Required: a cover for the motor end of a robot's elbow, removable for motor changes. 300 a year.

The motor lies in a round cast barrel. All sizes are from the barrel's end face and its axis.
- Barrel: 150.8 mm outside with 1° draft, 136.8 mm inside.
- Four blind M5 threads at radius 68 mm, at 0, 90, 180 and 270°, in bosses 15 mm across that stand inward from the barrel's wall and end level with its face.
- The motor is 80 mm square with its corners cut to radius 52 mm, and ends 2 mm beyond the face.
- Nothing stands within 100 mm of the face on the outside.
- Seals with liquid gasket against dust, spatter and splashes.
- Withstands knocks from workpieces and a fitter leaning on it.
- The screws are reached with a straight key from the end.

Knocks and spatter ask for a stiff metal shell, and the barrel it continues is a casting. The cap is therefore sand cast in A356 with 5 mm walls. Only the rim, for the gasket, and the screws' seats are machined.

Its side carries on the barrel's 1° draft, from 150.8 mm at the rim, so the joint has no step and the pattern draws. The cap stands 74 mm high, with a chamfer 20 mm wide and 22 deep round its end.

The threads lie at radius 68, inside the outline. Four open flutes, 12 mm wide at the bottom, run down the side to them, and a key comes straight in from the end. Behind each flute the wall is carried inward, about 4 mm thick, and stays clear of the motor's 52 mm corners. Each screw clamps a foot 10 mm thick.

There is no locating rim. The screws alone centre the cap, which is enough for a cover.

The model, in CadQuery:

```python
"""Elbow cap."""

import math
import cadquery as cq

DRAFT = 1  # degrees, on all cast walls
LEAN = math.tan(math.radians(DRAFT))
STOCK = 3  # on cast faces that are machined
CLEARANCE = {5: 5.5}
SPOT = {5: 10.5}  # counterbores and spot faces
BARREL_LEFT = 92
CAP_WALL, CAP_FOOT = 5, 10
BARREL_3_R = 77
CAP_3_END = 166
CAP_3_CHAMFER = (20, 22)
CAP_3_LENGTH = CAP_3_END - BARREL_LEFT
CAP_3_FLUTES = (0, 90, 180, 270)
SCREW = 5
SCREW_R = BARREL_3_R - 9


def rounded(w, h, r, z):
    return cq.Sketch().rect(w, h).vertices().fillet(r).moved(cq.Location((0, 0, z)))


def skim(body, size=600, height=60):
    """Takes off what stands above a machined face."""
    return body.cut(cq.Workplane("XY").rect(size, size).extrude(-height))


def flutes(body, height, grow=0):
    """Open ways for the screws of a cover, or with grow, the wall behind them."""
    w = SPOT[SCREW] + 1.5 + 2 * grow
    low = -CAP_FOOT - 2 * STOCK if grow else 2
    sections = [
        rounded(30 + w + 2 * z * LEAN, w + 2 * z * LEAN, w / 2 - 0.5 + z * LEAN, z)
        for z in (low, height)
    ]
    flute = (
        cq.Workplane("XY", origin=(SCREW_R + 15, 0, CAP_FOOT))
        .placeSketch(*sections)
        .loft(ruled=True)
    )
    for a in CAP_3_FLUTES:
        body = body.cut(flute.rotate((0, 0, 0), (0, 0, 1), a))
    return body


def cap(length, chamfer_by, less, low):
    """A motor cap: drawn walls, a wide chamfer and a flat end."""
    start, (inward, down) = BARREL_LEFT * LEAN + less, chamfer_by
    knee, top = length - down - less / 3, length - less
    wall = BARREL_3_R - start
    return (
        cq.Workplane("XZ")
        .polyline([
            (0, low),
            (wall - low * LEAN, low),
            (wall - knee * LEAN, knee),
            (wall - top * LEAN - inward + less / 2, top),
            (0, top),
        ])
        .close()
        .revolve(360, (0, 0, 0), (0, 1, 0))
        .edges("%CIRCLE and (not <Z)")
        .fillet(3)
    )


cap_body = flutes(cap(CAP_3_LENGTH, CAP_3_CHAMFER, 0, -STOCK), CAP_3_LENGTH)
cap_room = flutes(cap(CAP_3_LENGTH, CAP_3_CHAMFER, CAP_WALL, -STOCK - 1), CAP_3_LENGTH, CAP_WALL - 1)

result = (
    skim(cap_body.cut(cap_room))
    .copyWorkplane(cq.Workplane("XY", origin=(0, 0, CAP_FOOT + STOCK)))
    .polarArray(SCREW_R, 0, 360, len(CAP_3_FLUTES))
    .cboreHole(CLEARANCE[SCREW], SPOT[SCREW], STOCK)
)
```
